We need the robot's forearm body. Origin: wrist centre; x forward, y left, z up.

- Rear: the roll reducer's output seats at x = −310, with a 62 mm pilot and eight M4 on a 46 mm circle, driven from the front. Leads pass on the axis, in a pressed 34 mm sleeve whose 38 × 1.8 collar is caught between this body and the reducer, with 0.2 mm of play.
- Front: the wrist body, 64 wide and 38 in radius, swings ±120°. Its flange, 62 across, ends 80 from the origin.
- Left: the bend reducer's output ends at y = 33, with ten M3 on a 35 mm circle. A pressed bush, 21 mm with a 24 × 2 flange, centres it. Right: a journal with a 28 mm spigot and a 45 × 3 flange, held by four M3 on a 38 mm circle.
- Two 40 mm square motors lie across, at x = −91.5 and −133.5, on shifting plates of 43 × 59 × 3. Their belts run outside, under covers; 130 wide at most.
- Top: a 58 × 54 interface plate at x = −188, z = 43, with valves below it.
- Zeroing: a 3 mm gauge notch on top of the rear rim for the roll, and an M6 gauge cartridge in the right cheek, 15 behind the origin and 24 above it, for the bend. Inside: an M4 earth screw.

Loads: 180 N at the flange, 45 N m roll, 35 N m bend. Wiped daily, IP54. 500 a year.

Leads, motors and valves all live inside, so this is a hollow casting: A356, sand-cast round one core, milled and painted. The core is carried by the openings the arm needs anyway: rear eye, motor windows, top window and fork.

The rear tube has 4.5 mm walls. Its end floor takes the reducer's pilot and the M4 screws. A 58 mm hole in the fork's floor is in line with them, so a long key reaches the 46 mm circle from the front. A pressed cap then shuts the hole against dust and water, and carries the rubber stop of the bend.

The fork's cheeks are 8.2 mm thick, and 9 mm at the milled pad that meets the bend reducer at y = 33. That leaves at least 1 mm beside the wrist body. The outer faces step in to y = 42 so that belts and covers stay within the width. Motor pockets are 4 mm longer than the plates, for tensioning.

At full bend the tool flange, 31 mm in radius, passes the fork's sloping floor with about 5 mm to spare. Two round scoops of 33 mm radius widen the gap to about 7 mm, for an overrun into the rubber stop.

CAD program (FreeCAD, mm):

```python
"""Forearm. A4 is the roll axis, A5 the bend axis and A6 the axis of the tool flange."""

import math
import FreeCAD as App
import Part
from FreeCAD import Vector

ARM_LENGTH = 420
X, Y, Z = Vector(1, 0, 0), Vector(0, 1, 0), Vector(0, 0, 1)
STOCK = 2  # on cast faces that are machined
DRAFT = 1.5
CHAMFER = 0.4


def arc(centre, radius, first, last, count):
    """Points of an outline along a circle."""
    turns = [math.radians(first + (last - first) * k / (count - 1)) for k in range(count)]
    return tuple((centre[0] + radius * math.cos(t), centre[1] + radius * math.sin(t)) for t in turns)


NOSE_END, NOSE_R = 107, 51.5
FOREARM_BACK = NOSE_END + 1 - ARM_LENGTH
FOREARM_ROWS = (
    (FOREARM_BACK - 2 * STOCK, NOSE_R, NOSE_R, 2, 0),
    (-290, 52, 52, 2.3, -1),
    (-250, 53, 53, 2.9, -1),
    (-220, 54, 52, 3.4, -1),
    (-195, 55, 50, 3.8, -2),
    (-160, 55, 49, 4, -2),
    (-75, 55, 46, 4.2, -2),
    (0, 55, 43, 4.4, 0),
    (45, 55, 43, 4.4, 0),
)
WRIST_R, WRIST_IN, WRIST_OUT = 39, 33, 42
BELT_COVER_BACK = -161
THROAT = ((-78, 60), (-57, 31), (-57, -31), (-78, -60))  # floor of the wrist's fork
SCALLOP_R, SCALLOP_Z, SCALLOP_TURN = 33, 30.5, 142  # room for the tool flange in both slopes of that floor
PITCH = {3: 0.5, 4: 0.7, 6: 1}
CLEARANCE = {3: 3.4, 4: 4.5}
WASHER = 0.5  # M4: DIN 6798 A
TERMINAL = 0.8
GAUGE_M = 6
NOTCH, NOTCH_LONG = 3, 5  # A4 is at zero when a gauge pin lies in this notch and in its mate across the rear seam
GEAR_17_PCD, GEAR_17_COUNT = 35, 10
HOLLOW_20_OUT, HOLLOW_20_PCD, HOLLOW_20_COUNT = 62, 46, 8
BELT_PITCH, BELT_DRIVER = 3, 28  # HTD 3M
BELT_A5 = 89
BELT_A6 = 117


def span(teeth):
    """The distance between a belt's pulleys."""
    return (teeth - BELT_DRIVER) * BELT_PITCH / 2


def seat(at, way, across=None):
    """A place whose z points along a way."""
    if across is None:
        across = Z if abs(way.x) > 0.9 else X
    return App.Placement(at, App.Rotation(across, way.cross(across), way, "ZXY"))


def pattern(place, points):
    return [place.multVec(Vector(x, y, 0)) for x, y in points]


def circle(pcd, count, start=0):
    return arc((0, 0), pcd / 2, start, start + 360, count + 1)[:-1]


def corners(x, y):
    return [(sx * x, sy * y) for sx in (1, -1) for sy in (1, -1)]


FOREARM_FLOOR, FOREARM_EYE, FOREARM_SPOT, THROAT_HOLE, THROAT_SEAT = -301, 34, 56, 58, -64
A4_COLLAR = (38, 2)  # of the cable sleeve, caught between forearm and gear: its diameter, and the depth of its recess
A4_OUT_SPOTS = pattern(seat(X * (FOREARM_BACK + 2), X), circle(HOLLOW_20_PCD, HOLLOW_20_COUNT, 180 / HOLLOW_20_COUNT))
WRIST_PLATE, WRIST_PLATE_SIZE, WRIST_PLATE_HOLES = 3, (43, 59), corners(11, 25)
WRIST_SEAT = WRIST_OUT - WRIST_PLATE
A5_MOTOR = seat(Vector(-span(BELT_A5), WRIST_SEAT, 0), Y, -X)
A6_MOTOR = seat(Vector(-span(BELT_A6), -WRIST_SEAT, 0), -Y, -X)
A5_EYE = 21
A5_JOURNAL_FLANGE, A5_JOURNAL_PILOT, A5_JOURNAL_PCD = 45, 28, 38
A5_GAUGE = Vector(-15, 0, 24)  # from the axis, with the wrist straight
FOREARM_EARTH = Vector(-190, 0, -38)
FEED_RIB_HALF, FEED_RIB_TOP = 8, -39  # the rib that feeds the earth screw's boss from the thick floor ahead of it
A5_OUT_HOLES = circle(GEAR_17_PCD, GEAR_17_COUNT, 180 / GEAR_17_COUNT)
A5_OUT_GRIP = 5.8
BELT_COVER_HOLES = ((-154, 35), (-75, 33), (0, 30), (30, 0), (0, -30), (-75, -33), (-154, -35))
INTERFACE_SIZE, INTERFACE_HOLES = (58, 54), corners(23, 22.5)
INTERFACE_AT = App.Placement(Vector(-188, 0, 43), App.Rotation())


def ease(table, at):
    """The row of a table at a place, on a curve that never overshoots its rows."""
    k = min(sum(row[0] <= at for row in table), len(table) - 1) - 1
    rates = [[(v - u) / (b[0] - a[0]) for u, v in zip(a, b)] for a, b in zip(table, table[1:])]
    slopes = [rates[0]]
    for a, b in zip(rates, rates[1:]):
        slopes.append([2 * p * q / (p + q) if p * q > 0 else 0 for p, q in zip(a, b)])
    slopes.append(rates[-1])
    step = table[k + 1][0] - table[k][0]
    t = (at - table[k][0]) / step
    return [
        (1 + 2 * t) * (1 - t) ** 2 * a + t * (1 - t) ** 2 * step * p + t * t * (3 - 2 * t) * b + t * t * (t - 1) * step * q
        for a, b, p, q in zip(table[k], table[k + 1], slopes[k], slopes[k + 1])
    ]


def spline(points, first, last):
    """A cubic through points at the parameters 0, 1, 2..., with these derivatives at its ends."""
    end = len(points) - 1
    slopes = [first] + [Vector() for _ in range(end - 1)] + [last]
    for _ in range(40):
        for k in range(1, end):
            slopes[k] = ((points[k + 1] - points[k - 1]) * 3 - slopes[k - 1] - slopes[k + 1]) * 0.25
    poles = [points[0], points[0] + first * (1 / 3)]
    for k in range(1, end):
        poles.append((points[k] + slopes[k] * (1 / 3)) * 2 - (points[k + 1] - slopes[k + 1] * (1 / 3)))
    poles += [points[-1] - last * (1 / 3), points[-1]]
    curve = Part.BSplineCurve()
    curve.buildFromPolesMultsKnots(poles, [4] + [1] * (end - 1) + [4], [float(k) for k in range(end + 1)], False, 3)
    return curve.toShape()


def oval(x, wide, high, full, mid):
    """A section across x: an ellipse at fullness 2, squarer above. Both halves have draft from y = 0."""
    halves = []
    for side in (1, -1):
        lean = math.tan(math.radians(DRAFT)) * wide * min(full - 2, 1)
        fine = []
        for k in range(401):
            t = k * math.pi / 400
            r = abs(math.sin(t)) ** (2 / full) if 0 < k < 400 else 0
            rise = math.copysign(abs(math.cos(t)) ** (2 / full), math.cos(t))
            fine.append(Vector(x, side * wide * r, mid + (high - lean * r) * rise))
        run = [0.0]
        for a, b in zip(fine, fine[1:]):
            run.append(run[-1] + (b - a).Length)
        points = [fine[0]]
        for k in range(1, 12):
            s = run[-1] * k / 12
            i = sum(r <= s for r in run) - 1
            points.append(fine[i] + (fine[i + 1] - fine[i]) * ((s - run[i]) / (run[i + 1] - run[i])))
        points.append(fine[-1])
        ways = [Vector(0, way * side * wide, -lean).normalize() * (run[-1] / 12) for way in (1, -1)]
        halves.append(spline(points, *ways))
    return Part.Wire(halves)


def trunk(rows, wall=0, first=None, last=None, count=20):
    """A smooth solid along x through rows; with a wall, the room inside it."""
    first = rows[0][0] if first is None else first
    last = rows[-1][0] if last is None else last
    laid = [ease(rows, first + (last - first) * k / (count - 1)) for k in range(count)]
    sections = [oval(x, wide - wall, high - wall, full, mid) for x, wide, high, full, mid in laid]
    return Part.makeLoft(sections, True, False, False, 8)


def loop(points):
    curve = Part.BSplineCurve()
    curve.interpolate(Points=points, PeriodicFlag=True, Parameters=[float(k) for k in range(len(points) + 1)])
    return Part.Wire([curve.toShape()])


def stations(outline, count=56):
    """Even points (x, z) round an anticlockwise side outline, each with its inward normal."""
    curve = Part.BSplineCurve()
    curve.interpolate(Points=[Vector(x, z, 0) for x, z in outline], PeriodicFlag=True)
    edge = curve.toShape()
    places = [edge.getParameterByLength(edge.Length * k / count) for k in range(count)]
    return [(edge.valueAt(u), Z.cross(edge.tangentAt(u))) for u in places]


def slab(outline, half, edge=4):
    """A side outline drawn out to both sides of y = 0, with draft and round edges."""
    steps = (0, 0.03, 0.09, 0.18, 0.3, 0.43, 0.56, 0.68, 0.78, 0.86, 0.92, 0.965)
    lean = (half - edge) * math.tan(math.radians(DRAFT))
    rings = [(lean * t, (half - edge) * t) for t in steps]
    for k in range(6):
        t = k * math.pi / 10
        rings.append((lean + edge * (1 - math.cos(t)) + edge * k / 100, half - edge * (1 - math.sin(t))))
    around = stations(outline)
    sections = []
    for inset, y in rings:
        spots = [p + n * inset for p, n in around]
        sections.append(loop([Vector(s.x, y, s.y) for s in spots]))
    right = Part.makeLoft(sections, True, False, False, 8)
    return [right, right.mirror(Vector(0, 0, 0), Y)]


def block(x, y, z):
    """A box between two x, two y and two z."""
    return Part.makeBox(x[1] - x[0], y[1] - y[0], z[1] - z[0], Vector(x[0], y[0], z[0]))


def rod(at, way, d, first, last):
    """A cylinder along a way through a point."""
    return Part.makeCylinder(d / 2, last - first, at + way * first, way)


def rounded(points, radius, inset=0, z=0):
    """An anticlockwise polygon with round corners, moved inward by an inset."""
    points = [Vector(x, y, 0) for x, y in points]
    arcs = []
    for before, at, after in zip(points[-1:] + points[:-1], points, points[1:] + points[:1]):
        a, b = (at - before).normalize(), (after - at).normalize()
        turn = math.atan2(a.cross(b).z, a.dot(b))
        r = radius - inset if turn > 0 else radius + inset
        corner = at + (Z.cross(a) + Z.cross(b)) * (inset / (1 + a.dot(b))) + Z * z
        reach = r * abs(math.tan(turn / 2))
        middle = corner + (b - a).normalize() * (r / math.cos(turn / 2) - r)
        arcs.append((corner - a * reach, middle, corner + b * reach))
    edges = []
    for here, there in zip(arcs, arcs[1:] + arcs[:1]):
        edges += [Part.Arc(*here).toShape(), Part.makeLine(here[2], there[0])]
    return Part.Wire(edges)


def forearm_spare():
    """What is taken off the front to make it round about A5."""
    tip = (*arc((0, 0), WRIST_R, -75, 75, 7), (-20, 40.5), (-45, 43), (-70, 56), (-100, 40), (-100, -40), (-70, -58), (-45, -43), (-20, -40.5))
    return block((-72, 60), (-70, 70), (-70, 70)).cut(slab(tip, 80))


def wrist_slot(half):
    points = (*THROAT, (60, -60), (60, 60))
    inset = half * math.tan(math.radians(DRAFT))
    sections = [rounded(points, 4, inset, -half), rounded(points, 4), rounded(points, 4, inset, half)]
    slot = Part.makeLoft(sections, True, True)
    return slot.transformed(App.Placement(Vector(0, 0, 0), App.Rotation(X, 90)).toMatrix())


def scallops(wall=0):
    """The round scoops in the floor of the wrist's fork; with a wall, the metal under them."""
    turn = math.radians(SCALLOP_TURN)
    tools = []
    for side in (1, -1):
        at = Vector(THROAT[1][0] + SCALLOP_R * math.sin(turn), 0, side * (SCALLOP_Z - SCALLOP_R * math.cos(turn)))
        tools.append(rod(at, Vector(math.cos(turn), 0, side * math.sin(turn)), 2 * (SCALLOP_R + wall), -5, 40))
    return tools


def turned(spots, way, steps):
    """Tools turned to steps (radius, height). Spots: the mouths; way: out of the metal."""
    points = [(0, steps[0][1]), *steps, (0, steps[-1][1]), (0, steps[0][1])]
    profile = Part.Face(Part.makePolygon([Vector(r, 0, z) for r, z in points]))
    tool = profile.revolve(Vector(0, 0, 0), Z, 360)
    turn = App.Placement(Vector(0, 0, 0), App.Rotation(Z, 17))
    return [tool.transformed((seat(spot, way) * turn).toMatrix()) for spot in spots]


def drilled(spots, way, d, depth):
    return turned(spots, way, [(d / 2, 0), (d / 2, -depth)])


def tapped(spots, way, m, depth):
    """Threads with two turns to spare, and their tap drill."""
    pitch = PITCH[m]
    depth += 2 * pitch
    core = (m - pitch) / 2
    return turned(spots, way, [(m / 2, 0), (m / 2, -depth), (core, -depth), (core, -depth - 2 * pitch)])


def bored(way, d, mouth, floor, fit=True):
    """A bore from mouth to floor, measured along the way from the origin. A fit has a lead-in."""
    if not fit:
        return drilled([way * mouth], way, d, mouth - floor)
    return turned([way * mouth], way, [(d / 2 + 2 * CHAMFER, CHAMFER), (d / 2, -CHAMFER), (d / 2, floor - mouth)])


def tray(place, size, radius, high, taper=0):
    """A block with round upright corners that stands on a place; with a taper it narrows upward."""
    x, y = size[0] / 2, size[1] / 2
    points = ((-x, -y), (x, -y), (x, y), (-x, y))
    foot = rounded(points, radius)
    if taper:
        top = rounded(points, radius, high * math.tan(math.radians(taper)), high)
        solid = Part.makeLoft([foot, top], True, True)
    else:
        solid = Part.Face(foot).extrude(Z * high)
    return solid.transformed(place.toMatrix())


def below(place, depth):
    return place * App.Placement(Vector(0, 0, -depth), App.Rotation())


A5_PAD = 44


def forearm_room():
    """The hollow, the motors' windows, the window on top and the fork's slot"""
    rib = block((FOREARM_EARTH.x + 2, BELT_COVER_BACK), (-FEED_RIB_HALF, FEED_RIB_HALF), (-60, FEED_RIB_TOP))
    high = 14 + STOCK
    boss = Part.makeCone(9, 9 - high * math.tan(math.radians(16)), high, FOREARM_EARTH - Z * 14)
    tube = trunk(FOREARM_ROWS, 4.5, FOREARM_FLOOR + STOCK, BELT_COVER_BACK - 6, 10)
    tube = tube.cut([block((-223, -150), (-60, 60), (35, 60)), boss, rib])
    box = tray(seat(X * -175, X), (76, 2 * WRIST_IN), 10, 107.5).cut(scallops(5))
    windows = [tray(below(place, 12), (44, 44), 7, 35, DRAFT) for place in (A5_MOTOR, A6_MOTOR)]
    ways = [
        rod(Vector(0, 0, 0), X, FOREARM_EYE - 2 * STOCK, FOREARM_BACK - 30, -290),
        rod(Vector(0, 0, 0), X, THROAT_HOLE - 2 * STOCK, -72, -50),
        *scallops(),
        tray(below(INTERFACE_AT, 16), (46, 36), 3, 44),
    ]
    slot = wrist_slot(WRIST_IN + 0.8).cut(rod(Vector(0, 0, 0), Y, A5_PAD, WRIST_IN - 1.5, 50))
    return tube.fuse([box, *windows, *ways, slot])


# Round at A4, square along the belts, round again about A5.
forearm = trunk(FOREARM_ROWS, count=25).cut(forearm_room())

plate_pocket = (WRIST_PLATE_SIZE[0] + 4, WRIST_PLATE_SIZE[1] + 0.4)
forearm = forearm.cut([
    block((BELT_COVER_BACK, 99), (WRIST_OUT, 190), (-400, 650)),
    block((BELT_COVER_BACK, 99), (-190, -WRIST_OUT), (-400, 650)),
    block((-400, FOREARM_BACK), (-99, 99), (-99, 99)),
    rod(Vector(0, 0, 0), Y, A5_PAD + 2, 20, WRIST_IN),
    tray(A5_MOTOR, plate_pocket, 3, WRIST_PLATE),
    tray(A6_MOTOR, plate_pocket, 3, WRIST_PLATE),
    tray(INTERFACE_AT, (INTERFACE_SIZE[0] + 1, INTERFACE_SIZE[1] + 1), 4, 10),
])

wall = WRIST_SEAT - WRIST_IN
forearm = forearm.cut([
    *bored(-X, HOLLOW_20_OUT, -FOREARM_BACK, -FOREARM_BACK - 2),
    *bored(-X, A4_COLLAR[0] + 0.5, -FOREARM_BACK - 2, -FOREARM_BACK - 2 - A4_COLLAR[1], fit=False),
    *bored(-X, FOREARM_EYE, -FOREARM_BACK - 2 - A4_COLLAR[1], -FOREARM_FLOOR - STOCK - 1),
    *drilled(A4_OUT_SPOTS, -X, CLEARANCE[4], FOREARM_FLOOR - FOREARM_BACK - 2 + STOCK + 1),
    *drilled([X * FOREARM_FLOOR], -X, FOREARM_SPOT, STOCK + 2),
    *bored(X, THROAT_HOLE, THROAT[1][0] + 0.4, THROAT_SEAT),
    *drilled([Vector(FOREARM_BACK, 0, NOSE_R)], -X, NOTCH, NOTCH_LONG),
    *tapped([A5_GAUGE - Y * WRIST_OUT], -Y, GAUGE_M, WRIST_OUT - WRIST_IN),
    *drilled([FOREARM_EARTH + Z * (STOCK + 1)], Z, 10, STOCK + 1),
    *tapped([FOREARM_EARTH], Z, 4, 8 - TERMINAL - WASHER),
    *bored(Y, 26, WRIST_OUT, WRIST_OUT - 2, fit=False),
    *bored(Y, A5_EYE, WRIST_OUT - 2, WRIST_IN - STOCK - 1),
    *drilled(pattern(seat(Y * WRIST_OUT, Y, Z), A5_OUT_HOLES), Y, 6, 3.2),
    *drilled(pattern(seat(Y * (WRIST_IN + A5_OUT_GRIP), Y, Z), A5_OUT_HOLES), Y, CLEARANCE[3], A5_OUT_GRIP + 0.5),
    *bored(-Y, A5_JOURNAL_FLANGE + 1, WRIST_OUT, WRIST_SEAT, fit=False),
    *bored(-Y, A5_JOURNAL_PILOT, WRIST_SEAT, WRIST_IN - STOCK - 1),
    *tapped(pattern(seat(-Y * WRIST_SEAT, -Y), circle(A5_JOURNAL_PCD, 4)), -Y, 3, wall),
    *tapped(pattern(A5_MOTOR, WRIST_PLATE_HOLES), Y, 3, wall),
    *tapped(pattern(A6_MOTOR, WRIST_PLATE_HOLES), -Y, 3, wall),
    *tapped([Vector(x, WRIST_OUT, z) for x, z in BELT_COVER_HOLES], Y, 3, 12 - 7),
    *tapped([Vector(x, -WRIST_OUT, z) for x, z in BELT_COVER_HOLES], -Y, 3, 12 - 7),
    *tapped(pattern(INTERFACE_AT, INTERFACE_HOLES), Z, 3, 9),
])

result = forearm.removeSplitter().cut(forearm_spare())
Part.show(result)
```
